Knocks of 10 g in a van must not let a 1.2 kg battery slide sideways in its hull, so each of its two side faces needs a stop that takes 120 N. The hull's floor is 2 mm stainless sheet, welded and then painted. Measured from the battery's side face, the floor outside is free for only 4.5 mm before cable clips begin; under the battery there is a gap 4 mm high, free for 13 mm inwards up to a foam pad. The battery lifts out upwards, and the hull may be damp. A year's work takes 600 stops.

There is hardly any floor free outside the battery, so the foot goes underneath it. The stop is an angle folded from 2 mm 304 sheet, the same steel as the floor, so it can be welded down and painted with the hull.

The foot reaches 12 mm inwards from the upright's face. With the upright 1 mm from the battery, it ends 2 mm short of the pad, and its 2 mm thickness leaves 2 mm under the battery. The upright takes up 3 mm outside the battery's face, clear of the clips.

It stands 18 mm high and is 60 mm long. If the battery pushes at the very top edge, 120 N x 17 mm = 2.0 N m; over 60 mm of 2 mm sheet that is 51 MPa, about a quarter of yield.

CAD program (CadQuery, mm):

```python
"""Battery stop. x = 0 is the upright's inner face, 1 mm outside the battery's side face; z = 0 is the top of the hull's floor."""

import cadquery as cq

SHEET, BEND_R = 2, 2
SIDE_STOP_LENGTH = 60
SIDE_STOP_FOOT = 12
SIDE_STOP_HIGH = 18

stop = (
    cq.Workplane("XZ")
    .moveTo(-SIDE_STOP_FOOT, 0)
    .lineTo(-BEND_R, 0)
    .tangentArcPoint((SHEET, SHEET + BEND_R), relative=False)
    .lineTo(SHEET, SIDE_STOP_HIGH)
    .lineTo(0, SIDE_STOP_HIGH)
    .lineTo(0, SHEET + BEND_R)
    .tangentArcPoint((-BEND_R, SHEET), relative=False)
    .lineTo(-SIDE_STOP_FOOT, SHEET)
    .close()
    .extrude(SIDE_STOP_LENGTH / 2, both=True)
)

result = stop
```
